Carry an encoder's glass code disc and counting magnet on the tail of a motor shaft that turns at up to 6,000 rpm, and clamp the rear bearing's inner ring with the same piece. From that ring's rear face, the shaft's tail is 7.992 mm across and ends at 3.3 mm, with an M3 thread for a cap screw 8 mm long. The ring is 12.3 mm across. The disc, 22 x 10 x 1 mm, has its front face at 8.1 mm. The magnet is a ring 8 mm across and 1.5 mm thick, facing a circuit board at 10.6 mm. A fixed floor with a 13 mm hole lies between 1.2 and 2.4 mm, and a 3 mm light source stands 9.4 mm off the axis. Yearly need: 20,000.

The disc's track must run true to the shaft, so the bore and the disc's seat are turned in one set-up, from aluminium bar. Aluminium also leaves the magnet's field alone.

The bore is 8 mm H6 and 3.6 mm deep, 0.3 mm deeper than the tail reaches. The screw therefore presses the hub on the bearing ring and not on the shaft's end. The clamping face is 11 mm across: it stays on the ring and passes the 13 mm hole with 1 mm to spare.

A 1.3 mm web takes the screw. Above it a 6 mm recess hides the head, which ends 0.1 mm below the magnet. The magnet sits in a pocket 8.1 mm wide and 1.5 mm deep, flush with the end at 9.5 mm, so 1.1 mm from the board.

A flange 14 mm across and 1 mm thick backs the glass and clears the light source by 0.9 mm. The disc centres on 9.97 mm, which leaves a little room to align its track before the adhesive cures.

The part in build123d (millimetres):

```python
"""Encoder hub. Carries the code disc and the counting magnet, and clamps the rear bearing's inner ring."""

from build123d import *

SLIP = 0.03
REAR_BEARING = (8, 22, 7)
REAR_BEARING_AT = 64
BEARING_END_AT = REAR_BEARING_AT + REAR_BEARING[2]
MOUNT_HOLE = 3.4
CODE_BORE = 10
CODE_AT = 79.1
CODE_HUB_D, CODE_FLANGE_D, CODE_HUB_L, CODE_HUB_WEB, CODE_HEAD_ROOM = 11, 14, 9.5, (3.6, 4.9), 6
COUNT_MAGNET = (8, 1.5)


def shape(corners, plane=Plane.XY):
    """A polygon; a third number rounds that corner."""
    with BuildSketch(plane) as sketch:
        Polygon(*[corner[:2] for corner in corners], align=None)
        for radius in {corner[2] for corner in corners if len(corner) == 3}:
            places = [Vector(*corner[:2]) for corner in corners if corner[2:] == (radius,)]
            fillet([vertex for vertex in sketch.vertices() if any((Vector(vertex) - place).length < 1e-4 for place in places)], radius)
    return sketch.sketch


def section(corners):
    """A half section through (radius, z) corners, to be revolved about Z."""
    return shape(corners, Plane.XZ)


CODE_SEAT, CODE_SEAT_R = CODE_AT - BEARING_END_AT, (CODE_BORE - SLIP) / 2
CODE_HUB_SKIN = [(CODE_HUB_D / 2, 0), (CODE_HUB_D / 2, CODE_SEAT - 1), (CODE_FLANGE_D / 2, CODE_SEAT - 1), (CODE_FLANGE_D / 2, CODE_SEAT),
                 (CODE_SEAT_R, CODE_SEAT), (CODE_SEAT_R, CODE_HUB_L - 0.3), (CODE_SEAT_R - 0.3, CODE_HUB_L)]
CODE_HUB_CUP = [(COUNT_MAGNET[0] / 2 + 0.05, CODE_HUB_L), (COUNT_MAGNET[0] / 2 + 0.05, CODE_HUB_L - COUNT_MAGNET[1]), (CODE_HEAD_ROOM / 2, CODE_HUB_L - COUNT_MAGNET[1]),
                (CODE_HEAD_ROOM / 2, CODE_HUB_WEB[1]), (MOUNT_HOLE / 2, CODE_HUB_WEB[1])]
CODE_HUB_BORE = [(MOUNT_HOLE / 2, CODE_HUB_WEB[0]), (REAR_BEARING[0] / 2, CODE_HUB_WEB[0]), (REAR_BEARING[0] / 2, 0.3), (REAR_BEARING[0] / 2 + 0.3, 0)]

with BuildPart() as hub:
    revolve(section(CODE_HUB_SKIN + CODE_HUB_CUP + CODE_HUB_BORE), Axis.Z)

result = hub.part
```
